- Carries charging current from a dock's sprung contact into a robotic mower.
- Datum: middle of the lower end of the wiring tail; x forward, z up.
- The dock touches from above and ahead, at about x 4, z 27, and slides over the metal at each docking.
- A plastic carrier is moulded round the part. It starts at z 12.6, and its top slopes from z 26 at x 0 to z 22 at x 7. Behind x -4.5 it reaches z 29 or more.
- A standard 6.3 x 0.8 mm receptacle pushes on from below. It needs a 1.7 mm detent hole 4 mm from the end.
- 2 A at 21 V, outdoors in rain and dew.
- 100,000 a year.

The receptacle fixes the thickness at 0.8 mm and the tail at 6.3 mm, so the whole contact can be one flat blank. Brass C260 conducts and stamps well; nickel plating keeps the bare edge from tarnishing in the wet.

Current is no problem. At the detent hole the section is (6.3 − 1.7) × 0.8 = 3.7 mm², so 2 A gives 0.54 A/mm².

The head widens above the tail. Its front edge slopes down from near z 32 to z 24, and stands up to 5 mm out of the plastic, so the dock's contact rides up a ramp and wipes it clean. A 2 mm radius at the peak avoids a catching point.

Behind the tail a wing reaches back to x −10.5, inside the plastic. It anchors the part when the receptacle is pushed on or pulled off. After blanking, the parts are tumbled to take off the burr, then plated.

Both faces of the tail's end have a taper 1 mm long and 0.2 mm deep, which leaves 0.4 mm at the tip. A square end, 0.8 mm thick, would lack the lead-in of a standard tab and could catch on the receptacle, whose gap is narrower than the tab until the tab opens it. The taper is coined in the blanking tool before the outline is cut there, so the metal it squeezes out is trimmed off.

The part in build123d (millimetres):

```python
"""Charging contact, drawn flat: x forward, y up, z through its thickness. The brief's datum lies at (153.5, 133, 0.4)."""

import math
from build123d import *

FIN_TAIL_X = 153.5
CONTACT_T = 0.8
TAB_WIDTH, TAB_Z = 6.3, 133  # the contact's tail is a tab 6.3 x 0.8 to IEC 61210
TAPER_LENGTH, TAPER_DEPTH = 1, 0.2  # coined on both faces of the tail's end, to lead it into the receptacle
CONTACT_PROFILE = [(143, 158, 1), (153, 165, 2), (160.5, 157, 1), (160.5, 148, 1), (FIN_TAIL_X + TAB_WIDTH / 2, 148, 0.8), (FIN_TAIL_X + TAB_WIDTH / 2, TAB_Z, 1.5),
                   (FIN_TAIL_X - TAB_WIDTH / 2, TAB_Z, 1.5), (FIN_TAIL_X - TAB_WIDTH / 2, 153, 0.8), (143, 155.5, 0.8)]
CONTACT_HOLE = (FIN_TAIL_X, TAB_Z + 4, 1.7)  # for the receptacle's detent
ALONG_X = Plane.YZ.location  # a sketch in (y, z), extruded along x


def outline(corners, grow=0, z=0):
    """The closed sketch through corners (x, y, radius) at height z, set outward by grow."""
    points, count = [Vector(c[0], c[1], z) for c in corners], len(corners)
    sense = math.copysign(1, sum(a.X * b.Y - b.X * a.Y for a, b in zip(points, points[1:] + points[:1])))
    sides = [points[(k + 1) % count] - points[k] for k in range(count)]
    ways = [side.normalized() for side in sides]
    turns = [math.atan2(ways[k - 1].cross(ways[k]).Z, ways[k - 1].dot(ways[k])) for k in range(count)]
    wanted = [min((c[2] if len(c) > 2 else 0) * abs(math.tan(turns[k] / 2)), sides[k].length, sides[k - 1].length) for k, c in enumerate(corners)]
    fits = [min(1, 0.96 * sides[k].length / max(wanted[k] + wanted[(k + 1) % count], 1e-6)) for k in range(count)]
    arcs = []
    for k, point in enumerate(points):
        before, after, half = ways[k - 1], ways[k], abs(math.tan(turns[k] / 2))
        out = [Vector(w.Y, -w.X) * sense for w in (before, after)]
        corner = point + (out[0] + out[1]) * (grow / (1 + out[0].dot(out[1])))
        reach = wanted[k] and max(wanted[k] * min(fits[k], fits[k - 1]) + grow * sense * math.tan(turns[k] / 2), 0.3 * half)
        arcs.append((corner - before * reach, corner + after * reach, before, reach))
    edges = []
    for k, (start, end, way, reach) in enumerate(arcs):
        if reach:
            edges.append(Edge.make_tangent_arc(start, way, end))
        edges.append(Edge.make_line(end, arcs[(k + 1) % count][0]))
    return Wire(edges)


def prism(plan, z0, z1, grow=0):
    return Solid.extrude(Face(outline(plan, grow, z0)), (0, 0, z1 - z0))


def pin(x, y, d, z0, z1):
    return Solid.make_cylinder(d / 2, abs(z1 - z0), Plane((x, y, min(z0, z1))))


def put(*solids):
    add(list(solids), clean=False)


def cut(*solids):
    add(list(solids), clean=False, mode=Mode.SUBTRACT)


with BuildPart() as contact:
    put(prism(CONTACT_PROFILE, 0, CONTACT_T))
    cut(pin(*CONTACT_HOLE, -1, 2))
    # the taper's wedge runs on past the metal by half its size
    wedge = [(TAB_Z - TAPER_LENGTH / 2, 1.5 * TAPER_DEPTH), (TAB_Z - TAPER_LENGTH / 2, -TAPER_DEPTH / 2), (TAB_Z + 1.5 * TAPER_LENGTH, -TAPER_DEPTH / 2)]
    cut(*(ALONG_X * prism(side, FIN_TAIL_X - TAB_WIDTH, FIN_TAIL_X + TAB_WIDTH) for side in (wedge, [(y, CONTACT_T - z) for y, z in wedge])))

result = contact.part
```
